- Ties two lengthwise beams together at mid-length under a load deck, and leads cables from one side of the vehicle to the other.
- The beams' facing sides are 380 mm apart and 200 mm high. The deck rests on top, flush with them.
- Cables enter through 40 mm conduits in both beams, on this part's centre line, 97 and 157 mm above the beams' underside. Each conduit stands 3 mm proud.
- Battery terminal boxes on both sides leave 144 mm of width.
- Worst load: one foot of 22 kN on the deck above its middle.
- 20 a year.

The cables decide this piece more than the load does. It has to enclose two 40 mm conduits, one above the other, and still carry the deck. A closed tube does both.

I use S355 hollow section, 200 × 100 × 5, sawn square to 380 mm and welded between the beams. Its opening is 90 × 190 mm, so both conduits enter with 18 mm or more to the nearest wall. The 100 mm width leaves 22 mm to the terminal boxes on each side.

Even taken as freely supported, 22 kN × 380 / 4 = 2.1 kN m gives only about 14 MPa. A thinner wall would carry that, but this is a common stock size and welds easily. The tube needs no holes of its own, because the cables come in at its open ends.

The model, in build123d:

```python
"""Centre member. It is also the cable duct between the two side bays.

X runs across the vehicle, from beam to beam, and Z is up. The origin is the tube's middle, 100 mm above the beams' underside.
"""

from build123d import *

FRAME_H = 200
TUBE_W, TUBE_WALL = 100, 5  # EN 10219 200 x 100 x 5
RAIL_Y = 240
RAIL_IN = RAIL_Y - TUBE_W / 2


def tube_section(width, height, wall):
    with BuildSketch(Plane.YZ) as tube:
        RectangleRounded(width, height, 2 * wall)
        RectangleRounded(width - 2 * wall, height - 2 * wall, wall, mode=Mode.SUBTRACT)
    return tube.sketch


with BuildPart() as member:
    extrude(tube_section(TUBE_W, FRAME_H, TUBE_WALL), amount=RAIL_IN, both=True)

result = member.part
```
